- Holds a child's tricycle saddle and lets it rise by at least 30 mm.
- Datum: where the post's centre line meets the underside of the saddle's level steel plate.
- Frame tube: 14.4 mm bore, 50 mm long, leaning back 20 degrees. With the saddle down, its top is 13 mm below the datum along the post.
- Locking screw: M8 with a 5.5 mm dog, from the left, 32 mm below the datum with the saddle down.
- At full height at least 40 mm must stay in the tube, and a parent must be able to see that limit.
- Load: 500 N straight down, as far as 130 mm behind the datum.
- Outdoors. 20,000 a year.

The load hangs well behind the post, so bending decides. I take solid 14 mm S355 rod, sawn to length. The top is cut at 20 degrees, so the saddle's plate lies level when it is welded on.

The post is 100 mm long. A flat on its left side, 0.5 mm deep, starts at the screw's lowest setting and runs 40 mm down. It gives the screw a seat at every height and stops the saddle turning, yet leaves the section nearly whole. At full height 47 mm is still in the tube. A drilled spot, 3 mm across on the right side, then comes into sight at the tube's top.

With the saddle up and the child on its rear edge, the lever to the tube's top is about 148 mm: 500 × 148/269 = 275 MPa, of 355.

The model, in CadQuery:

```python
"""Seat post."""

from math import radians, tan
import cadquery as cq

RISE, FLAT_DEPTH, FLAT_END_D = 40, 0.5, 10  # the post rises along a flat, on which the set screw bears
MARK_D, MARK_DEPTH, DRILL_POINT = 3, 0.2, 118  # a drilled spot comes into sight at the greatest height
SEAT_TUBE_TOP = 19
POST_D, POST_LOCK = 14, 32
POST_L = 100
POST_LEAN = 20
POST_FLAT, POST_MARK = (-POST_D / 2, 0, -POST_LOCK), (POST_D / 2, 0, SEAT_TUBE_TOP - POST_LOCK - RISE)


def flat_cut():
    """The flat for a set screw; it runs down the rod from the screw's place at the least height."""
    return (
        cq.Workplane("YZ", origin=POST_FLAT)
        .center(0, -RISE / 2)
        .slot2D(RISE + FLAT_END_D, FLAT_END_D, 90)
        .extrude(FLAT_DEPTH, both=True)
    )


def mark_cut():
    point = MARK_D / 2 / tan(radians(DRILL_POINT / 2))
    return (
        cq.Workplane("XZ", origin=POST_MARK)
        .moveTo(MARK_DEPTH, 0)
        .lineTo(MARK_DEPTH, MARK_D / 2)
        .lineTo(-MARK_DEPTH, MARK_D / 2)
        .lineTo(-MARK_DEPTH - point, 0)
        .close()
        .revolve(360, (0, 0, 0), (1, 0, 0))
    )


above = (
    cq.Workplane("XY")
    .transformed(rotate=(-POST_LEAN, 0, 0))
    .rect(4 * POST_D, 4 * POST_D)
    .extrude(2 * POST_D)
)

post = (
    cq.Workplane("XY", origin=(0, 0, -POST_L))
    .circle(POST_D / 2)
    .extrude(POST_L + POST_D)
    .cut(above)
    .cut(flat_cut())
    .cut(mark_cut())
)

result = post
```
